The wavelength drive of a spectrophotometer needs a support for its stepper motor with ball screw and for the guide rod beside it, parallel over 56 mm of travel. From the midpoint between the bench plate's two 4.5 mm holes, 30 mm apart, the motor's axis lies 9 mm to one side and the 8 mm rod, tapped M4 in its end, 17 mm to the other, both 25 mm up; the motor is 42.3 mm square with a 22 mm boss and M3 threads on a 31 mm square, and a hood wall stands 35.5 mm out on its side. Work takes 5 N, but if the drive runs into its end stop the 260 N mm motor with its 4 mm lead pulls 2π x 260/4 = 408 N between screw and rod; 1,000 a year.

Screw and rod stay parallel if one flat plate holds both, so the motor is screwed to its back and the rod stands on its front. The plate is milled from 6061-T6, 62 mm wide, 48 mm high and 8 mm thick. Half the width, 31 mm, just covers the offset motor, which reaches 9 + 21.15 = 30.15 mm.

The end stop decides the strength. 408 N at 26 mm bends the plate with at most 10,600 N mm; across the motor's bore 26 mm of height is left, so the stress is at most 10,600/(26 x 8²/6) = 38 N/mm², far below the yield of about 275. The 22.1 mm bore centres the motor by its boss, and clearance holes take four M3 screws and the rod's M4 screw. Two M4 threads in the foot have 2 mm of metal on each side, and lie 8.5 mm or more from the axes of the lower motor screws.

The part in CadQuery (millimetres):

```python
"""Motor post."""

import cadquery as cq

PITCH = {4: 0.7}
CLEAR = {3: 3.4, 4: 4.5}
BASE_TOP = 36
DRIVE_Z = 61
GUIDE = 26
NEMA17 = [(x, y) for x in (-15.5, 15.5) for y in (-15.5, 15.5)]
POST = {"motor": (62, 8, 84, 30)}
MOTOR_AT = (-9, DRIVE_Z)


def tap(body, places, m, depth):
    """A blind thread, drilled three pitches deeper."""
    body = body.pushPoints(places).hole(m, depth)
    return body.pushPoints(places).hole(m - PITCH[m], depth + 3 * PITCH[m])


def post(name):
    """A post's blank with its foot threads: x across, y up, its front face at z = 0.

    The foot stands at y = 36, so the axes 25 mm above it lie at y = 61.
    """
    w, t, top, pitch = POST[name]
    blank = cq.Workplane("XY", origin=(0, BASE_TOP, -t)).box(
        w, top - BASE_TOP, t, centered=(True, False, False)
    )
    foot = blank.faces("<Y").workplane(origin=(0, BASE_TOP, -t / 2))
    return tap(foot, [(s * pitch / 2, 0) for s in (-1, 1)], 4, 10)


result = (
    post("motor")
    .faces(">Z")
    .workplane(origin=(*MOTOR_AT, 0))
    .hole(22.1)  # NEMA 17
    .pushPoints(NEMA17)
    .hole(CLEAR[3])
    .pushPoints([(GUIDE, 0)])
    .hole(CLEAR[4])
)
```
